Design the outer part of a generator's fuel cap, the part the user grips, often with gloves. Datum is the top of the filler neck.

The neck is steel, 72 mm across, and stands 17.3 mm above its flange. Its top is flat only between 29 mm radius, where two notches end, and 32.3 mm, where the outer edge starts to round. A flat rubber seal, 68 mm outside and 3 mm thick, lies on it and must be squeezed to 2.4 mm. A separate locking piece below draws the cap down. It is fixed by two 3 x 8 mm tapping screws from underneath, 13 mm either side of centre, and its seating face is 2.9 mm below datum. The locking piece's round hub turns in the neck's 49 mm bore with 0.3 mm of clearance all round.

The cap sits in a recess of the tank with 74 mm of radius around it. Expect petrol, sun and rain. 30,000 a year.

Sealing settles the inside. Pressing the whole seal flat would take a lot of hand force, so a narrow bead 1.2 mm high does it alone. The bead runs at 30.6 mm radius, between the ends of the notches and the rounded edge, where the neck is flat all the way round. The roof stops 3.6 mm above the neck: 2.4 mm of squeezed seal plus the bead.

For grip the cap is 96 mm across with twelve scallops, and 26 mm is left for fingers in the recess. A separate inner skirt surrounds the neck with 1.2 mm of clearance and sheds rain. It is too loose to centre the cap: a shift of 1.2 mm would bring the bead's inner edge from 30.1 to 28.9 mm radius, over the notches. The locking piece's hub centres the cap, with its 0.3 mm. The space between skirt and grip is hollow, which keeps the grip's wall to 2.3 mm at the scallops. The lobes between them are still 4.8 mm thick, so they need longer cooling and may show sink marks, which do no harm there.

Two bosses reach down to the locking piece and take its screws. I mould the cap in nylon 6, which withstands petrol, in a plain two-part mould. The grade must be black and stabilised against sunlight, as plain nylon 6 turns brittle outdoors.

The part in CadQuery (millimetres):

```python
"""Fuel cap. z = 0 is the inside of the roof, where a bead presses the seal."""

import cadquery as cq

NECK = 72
CAP_SCREWS = [(-13, 0), (13, 0)]
LOCK_H = 9
BEAD = 1.2
BEAD_R = 30.6
FUEL_CAP_D = 96
FUEL_CAP_H = 21
FUEL_CAP_LOBES = 12
WALL = 2.5


def turned(*points):
    """A solid of revolution about z through the points (r, z)."""
    return cq.Workplane("XZ").polyline(points).close().revolve(360, (0, 0), (0, 1))


CAP_LOW, CAP_PARTING = WALL - FUEL_CAP_H, -10
LOCK_FLOOR = WALL - LOCK_H

skirt, low = NECK / 2 + 1.2, CAP_LOW

lobes = (
    cq.Sketch()
    .circle(FUEL_CAP_D / 2)
    .parray(FUEL_CAP_D / 2 + 12, 180 / FUEL_CAP_LOBES, 360, FUEL_CAP_LOBES)
    .circle(14.5, mode="s")
    .reset()
    .clean()
)
envelope = turned((0, low), (60, low), (60, -5), (NECK / 2 + 3, WALL), (0, WALL))
cavity = (
    turned((0, CAP_PARTING), (43.2, CAP_PARTING), (43, -1.8), (skirt, 0), (0, 0))
    .edges(cq.selectors.RadiusNthSelector(1))
    .fillet(1.5)
)

cap = (
    cq.Workplane("XY", origin=(0, 0, CAP_PARTING))
    .placeSketch(lobes)
    .extrude(WALL - CAP_PARTING + 1, taper=1)  # the envelope trims the top
    .intersect(envelope)
    .cut(cavity)
    .union(turned((skirt + 0.2, low), (skirt + 1.9, low), (skirt + 2.1, 0), (skirt, 0)))
    .union(turned((BEAD_R - 0.7, 0), (BEAD_R - 0.5, -BEAD), (BEAD_R + 0.5, -BEAD), (BEAD_R + 0.7, 0)))
)

# bosses of the lock
boss = turned((1.2, 0), (3.6, 0), (3.5, LOCK_FLOOR), (1.2, LOCK_FLOOR))
for x, y in CAP_SCREWS:
    cap = cap.union(boss.translate((x, y, 0)))

result = cap
```
